For a toy robot we need the outer half of the right arm, from shoulder ball to wrist. A child swings the arm outward by 18° and back.

Datum: floor under the wheel axle, −y forward, the robot's right is −x, mm. The halves meet at x −67. Positions are (y, z).
- Pivot: a fixed tube along y at z 198, tapering from 9.1 at y 67.5 to 8.1 at y 43. A shoulder at y 67.5 and a rubber ring at y 44.5 bear on the arm's ends.
- Stop: a fixed rib at x −69.9, z 215 to 223, behind y 56.5. The arm must hang straight when it meets it. Other fixed ribs over the ball start 13 above the pivot.
- Inner half: screw wells at (54, 179) and (59, 135.5), sockets 5.65 wide and 0.8 deep; a plain well at (22, 131).
- Hand: a tongue 2.2 thick outside the split, z 121 to 141, enters at y 11 and reaches y 26.5.

Worst load: 10 N sideways at the hand, 67 below the pivot. 100,000 a year.

Split along its length, the arm can be moulded as two open shells, so ABS with 1.8 mm walls is enough and the pivot tube is simply closed in between them. Ball, upper arm, elbow and forearm are one piece; the elbow is only a shape.

The ball is cut flat at y 44.5 and 67.5, where ring and shoulder bear. Four ribs inside it carry half of a bore that follows the tube's taper with about 0.1 mm all round.

A lug above the ball, 13 mm wide and 2.8 mm thick, meets the stop when the arm hangs. The hand's load there is 10 × 67 / 20 = 34 N. About 10 mm above its root this gives 340 / 17 = 20 MPa in this half alone, and the inner half stands behind it.

Two bosses enter the inner half's wells by 0.8 mm and centre the shells. The wrist's boss stops 2.2 mm short of the split, so its screw clamps the hand's tongue.

CAD program (build123d, mm):

```python
"""Arm outer right."""

import math
from functools import cache
from build123d import *

WALL = 1.8
DRAFT, PIN_DRAFT = 1.2, 0.6
PLAY = 0.15  # between mouldings that are fixed to each other
SCREW = dict(d=2.6, long=8, head=4.9, high=2.1, pilot=2.05, clear=2.9, boss=5.5, well=5.6)
WELL_FLOOR = 1.6
SPIGOT = 0.8  # each boss enters its well by this
LEAD_IN = 0.4  # chamfer of sockets, pockets and bores
SEAM_Y = 56
ARM_X = 67
PIVOT_Z = 198
PIVOT_D = 9.1
PIVOT_HALF = 11.5
BALL_R, BALL_Z = 14.5, 195
STOP_R = (17, 23)
STOP_T = 2.8
STOP_HALF = 6.5
UPPER_ARM_ROWS = [(144, 57.5, 9.5, (13, 5)), (156, 56, 11, (14.4, 7.3)), (170, 54.4, 12.6, (15.4, 10.4)), (182, 54.2, 12.4, (14.6, 10.8)), (194, 56, 8.5, (10, 8))]
ARM_GROOVES, CUFF_Y = (169, 174.5), 14.5
ELBOW, ELBOW_R, ELBOW_DEPTH = (59, 135.5), 16, (15, 8)
WRIST_Y = 11
FOREARM_ROWS = [(WRIST_Y, 133.5, 17.5, (8, 19.5)), (18, 134.5, 20.4, (12.6, 21)), (30, 135, 21.6, (17, 20.5)), (41, 135.5, 20.4, (18.3, 17.5)), (49, 135.5, 16.5, (17.6, 13)), (54, 135.5, 11, (15.6, 9))]
FOREARM_BADGE = [(17, 121), (33, 120.5), (39, 126), (42, 135), (39.5, 144), (34, 150), (16.5, 148.5)]
ARM_SCREWS, WRIST_SCREW, WRIST_HALF, WRIST_T = [(54, 179), ELBOW], (22, 131), 10, 2.2
WRIST_RIBS, WRIST_RIB, PIVOT_RIBS = (-6, 6), (1.5, 7), (-7.2, -2.4, 2.4, 7.2)


def tan(angle):
    return math.tan(math.radians(angle))


OUTER, INNER = ("X", ARM_X, 1), ("X", ARM_X, -1)


def spot(axis, at, along):
    return Vector({"X": (along, *at), "Y": (at[0], along, at[1]), "Z": (*at, along)}[axis])


def level(half, height):
    return half[1] + half[2] * height


def whole(outline):
    """A symmetric outline from its left half."""
    return [*outline, *((-u, v) for u, v in reversed(outline) if u)]


def square(u0, u1, v0, v1):
    return [(u0, v0), (u1, v0), (u1, v1), (u0, v1)]


def normals(outline):
    """The outward normal of the edge that leaves each corner."""
    edges = list(zip(outline, [*outline[1:], outline[0]]))
    way = math.copysign(1, sum(a[0] * b[1] - a[1] * b[0] for a, b in edges))
    return [(way * (b[1] - a[1]) / math.dist(a, b), way * (a[0] - b[0]) / math.dist(a, b)) for a, b in edges]


def grown(outline, by):
    out = normals(outline)
    mitres = [(a[0] + b[0], a[1] + b[1], 1 + a[0] * b[0] + a[1] * b[1]) for a, b in zip([out[-1], *out], out)]
    return [(u + by * du / k, v + by * dv / k) for (u, v), (du, dv, k) in zip(outline, mitres)]


def pad(axis, outline, start, end, draft=DRAFT):
    """An outline extruded along an axis; it narrows by the draft, or widens if that is negative."""
    near = [spot(axis, p, start) for p in outline]
    far = [spot(axis, p, end) for p in grown(outline, -abs(end - start) * tan(draft))]
    rings = [near, far, *([near[k - 1], near[k], far[k], far[k - 1]] for k in range(len(near)))]
    return Solid(Shell([Face(Wire.make_polygon(ring)) for ring in rings])).fix()


def post(axis, at, d, start, end, draft=0.0):
    """A round boss or hole along an axis, d across at its start."""
    plane, long = Plane(spot(axis, at, start), z_dir=spot(axis, (0, 0), end - start)), abs(end - start)
    return Solid.make_cone(d / 2, d / 2 - long * tan(draft), long, plane) if draft else Solid.make_cylinder(d / 2, long, plane)


def block(x0, x1, y0, y1, z0, z1):
    return Solid.make_box(abs(x1 - x0), abs(y1 - y0), abs(z1 - z0), Plane((min(x0, x1), min(y0, y1), min(z0, z1))))


def joined(solids):
    first, *rest = solids
    return Part(first.fuse(*rest).solids()) if rest else first


def faceted(half, wall, front=(), side=(), plan=(), facets=(), twin=False, past=0.0):
    """The convex body within three outlines and some slanted facets, drafted from its parting plane. With wall: the room inside it."""
    pull, faces = spot(half[0], (0, 0), half[2]), []
    for axis, outline in (("Y", front), ("X", side), ("Z", plan)):
        outline = whole(outline) if twin and axis != "X" and outline else outline
        faces += [(spot(axis, p, 0), spot(axis, n, 0)) for p, n in zip(outline, normals(outline) if outline else ())]
    for a, b, c in facets:
        a, normal = Vector(a), (Vector(b) - Vector(a)).cross(Vector(c) - Vector(a)).normalized()
        faces += [(Vector(way * a.X, a.Y, a.Z), Vector(way * normal.X, normal.Y, normal.Z)) for way in ((1, -1) if twin else (1,))]
    solid = Solid.make_box(600, 600, 600, Plane((-300, -300, -200)))
    parting = spot(half[0], (0, 0), half[1])
    for origin, normal in faces:
        if abs(normal.dot(pull)) < 0.01:
            origin, normal = origin - pull * (origin - parting).dot(pull), (normal + pull * tan(DRAFT)).normalized()
        solid = trimmed(solid, origin - normal * wall, normal)
    return trimmed(solid, parting - pull * (past + bool(wall)), -pull)


def trimmed(solid, origin, normal):
    """The solid without what lies beyond a plane."""
    if max((Vector(v) - origin).dot(normal) for v in solid.vertices()) < 1e-4:
        return solid
    return solid.split(Plane(origin, z_dir=normal), Keep.BOTTOM)


def lofted(half, along, rows, wall, full=2.0):
    """Half of a smooth body through rows (place along an axis, middle, half width, depth from the parting plane). With wall: the room inside it."""
    across = next(axis for axis in "XYZ" if axis not in (along, half[0]))
    first, last, sections = rows[0][0], rows[-1][0], []
    for place, middle, wide, deep in rows:
        end = 1 - 2 * (place - first) / (last - first)
        wide, deep, past = wide - wall, deep - wall, 0.6 * wall

        def corner(out, high):
            lean = end * (wall + tan(DRAFT) * high * (abs(end) == 1))
            return spot(along, (0, 0), place + lean) + spot(across, (0, 0), middle + out) + spot(half[0], (0, 0), level(half, high))

        turns = [math.radians(a) for a in (0, 20, 45, 70, 90, 110, 135, 160, 180)]
        radii = [(abs(math.cos(t)) ** full + abs(math.sin(t)) ** full) ** (-1 / full) for t in turns]
        points = [corner(r * math.cos(t) * (wide - 2 * tan(DRAFT) * deep * r * math.sin(t)), (deep + past) * r * math.sin(t) - past) for t, r in zip(turns, radii)]
        ways = [(corner(-2 * tan(DRAFT), 1) - corner(0, 0)) * deep, (corner(0, 0) - corner(2 * tan(DRAFT), 1)) * deep]
        sections.append(Wire([Edge.make_spline(points, ways, parameters=turns, scale=False), Edge.make_line(points[-1], points[0])]))
    return Solid.make_loft(sections)


def turned(profile, arcs=()):
    """A profile (r, z) revolved about z; arcs names the corners that are the middle of an arc."""
    points, edges, k = [Vector(r, 0, z) for r, z in [*profile, profile[0]]], [], 0
    while k < len(profile):
        step = 2 if k + 1 in arcs else 1
        edges.append(Edge.make_three_point_arc(*points[k : k + 3]) if step == 2 else Edge.make_line(*points[k : k + 2]))
        k += step
    return Solid.revolve(Face(Wire(edges)), 360, Axis.Z)


def pilot(axis, at, screw, mouth, end):
    return post(axis, at, screw["pilot"], mouth, end, PIN_DRAFT)


def lead_in(axis, at, d, mouth, way, size=LEAD_IN):
    """The chamfer of a hole that runs from its mouth that way along the axis."""
    return post(axis, at, d + 2 * size + 0.2, mouth - way * 0.1, mouth + way * (size + 0.1), 45)


def column(half, at, d, start, within, draft=PIN_DRAFT):
    """A drafted post from a height over the parting plane to the shell's wall."""
    room = within + post(half[0], at, d + 2, level(half, start - 1), level(half, 1)) if start < 0 else within
    return post(half[0], at, d, level(half, start), level(half, 60), -draft) & room


def boss(half, at, within, screw=SCREW, start=-SPIGOT, deep=40):
    return column(half, at, screw["boss"], start, within) - pilot(half[0], at, screw, level(half, start), level(half, start + deep))


def sleeve(half, at, within, screw=SCREW, start=0.0):
    """The outside of a screw's well."""
    return column(half, at, screw["well"] + 2.6, start, within, DRAFT if start < 0 else PIN_DRAFT)


def well(half, at, screw=SCREW, start=0.0, spigot=SPIGOT):
    """The holes of a screw's well: for the head, the shank and the other shell's boss."""
    holes = [post(half[0], at, screw["well"], level(half, start + spigot + WELL_FLOOR), level(half, 62), -0.6), post(half[0], at, screw["clear"], level(half, start - 1), level(half, start + 4))]
    socket = [post(half[0], at, screw["boss"] + PLAY, level(half, start - 1), level(half, start + spigot)), lead_in(half[0], at, screw["boss"] + PLAY, level(half, start), half[2])]
    return holes + socket * bool(spigot)


@cache
def arm_bodies(half, wall):
    side, at = half == INNER, lambda h: level(half, h)
    rows = lambda table: [(place, middle, wide, deep[side]) for place, middle, wide, deep in table]
    sunk = (0.5, 3.5)[side]
    ball = Pos(at(-sunk), SEAM_Y, BALL_Z) * Rot(0, 90 * half[2], 0) * Solid.make_sphere(math.hypot(BALL_R, sunk) - wall)
    ball &= faceted(half, wall, side=square(SEAM_Y - PIVOT_HALF, SEAM_Y + PIVOT_HALF, 170, 220))
    deep, r = ELBOW_DEPTH[side] - wall, ELBOW_R - wall
    elbow = Pos(ARM_X, *ELBOW) * Rot(0, 90 * half[2], 0) * turned([(0, -bool(wall)), (r, -bool(wall)), (r - 0.3, deep - 2), (r - 0.85, deep - 0.55), (r - 2.3, deep), (0, deep)], arcs=[3])
    return [ball.solid(), lofted(half, "Z", rows(UPPER_ARM_ROWS), wall), elbow, lofted(half, "Y", rows(FOREARM_ROWS), wall, 2.3)]


def pivot_bore():
    return post("Y", (ARM_X, PIVOT_Z), PIVOT_D + 0.3, SEAM_Y + PIVOT_HALF + 2, SEAM_Y - PIVOT_HALF - 2, DRAFT)


def wrist_notch():
    return block(ARM_X - 1, ARM_X + WRIST_T + PLAY, WRIST_Y - 1, WRIST_Y + 4, WRIST_SCREW[1] - WRIST_HALF - PLAY, WRIST_SCREW[1] + WRIST_HALF + PLAY)


def wrist_ribs(play=0.0):
    """The ribs that stiffen the fist's tongue; with play, their slots in the forearm's end."""
    half, y = WRIST_RIB[0] / 2 + play, (WRIST_Y - 1, WRIST_Y + 4) if play else (-4, WRIST_SCREW[0] + 4.5)
    return [pad("X", square(*y, WRIST_SCREW[1] + z - half, WRIST_SCREW[1] + z + half), ARM_X + 1, ARM_X - WRIST_RIB[1] - play, PIN_DRAFT) for z in WRIST_RIBS]


@cache
def arm(half):
    at = lambda h: level(half, h)
    skin, room = (joined(arm_bodies(half, wall)) for wall in (0, WALL))
    ball, upper, elbow, forearm = arm_bodies(half, WALL / 2)
    with BuildPart() as shell:
        add(skin)
        add(pad("X", square(SEAM_Y - STOP_HALF, SEAM_Y + STOP_HALF, BALL_Z + BALL_R - 3, PIVOT_Z + STOP_R[1]), at(0), at(STOP_T)))  # meets the stops
        if half == OUTER:
            face = ELBOW_DEPTH[0]
            proud = arm_bodies(half, 0)[3].moved(Pos(0.8, 0, 0))
            add(proud & pad("X", FOREARM_BADGE, at(3), at(22)))
            add(Pos(ARM_X, *ELBOW) * Rot(0, 90, 0) * turned([(9.8, face + 0.1), (10.4, face - 0.8), (12.2, face - 0.8), (13.2, face + 0.1)]) - proud, mode=Mode.SUBTRACT)
        add([pad("X", square(35, 80, z - 0.4, z + 0.4), at(-1), at(20), -0.6) - lofted(half, "Z", [(*row[:3], row[3][half == INNER]) for row in UPPER_ARM_ROWS], 0.5) for z in ARM_GROOVES], mode=Mode.SUBTRACT)
        add(pad("X", square(CUFF_Y - 0.4, CUFF_Y + 0.4, 100, 170), at(-1), at(25), -0.6) - lofted(half, "Y", [(*row[:3], row[3][half == INNER]) for row in FOREARM_ROWS], 0.5, 2.3), mode=Mode.SUBTRACT)
        add(room, mode=Mode.SUBTRACT)
        for y in PIVOT_RIBS:  # carry the pivot
            rib = pad("X", square(SEAM_Y + y - WALL / 2, SEAM_Y + y + WALL / 2, ARM_SCREWS[0][1] + 6.5, BALL_Z + BALL_R), at(0), at(16), -PIN_DRAFT)
            add([rib & ball, rib & upper])
        for place, within in zip(ARM_SCREWS, (upper, elbow)):
            if half == OUTER:
                add(boss(half, place, within))
            else:
                add(sleeve(half, place, within))
                add(well(half, place), mode=Mode.SUBTRACT)
        if half == OUTER:  # the fist's tongue lies between the wrist's bosses
            add(boss(half, WRIST_SCREW, forearm, start=WRIST_T))
            add(wrist_notch(), mode=Mode.SUBTRACT)
        else:
            add(sleeve(half, WRIST_SCREW, forearm))
            add([*well(half, WRIST_SCREW, spigot=0), *wrist_ribs(PLAY)], mode=Mode.SUBTRACT)
        add(pivot_bore(), mode=Mode.SUBTRACT)
    return shell.part


left = arm(OUTER)

with BuildPart() as right:
    add(left)
    mirror(about=Plane.YZ, mode=Mode.REPLACE)

result = right.part
```
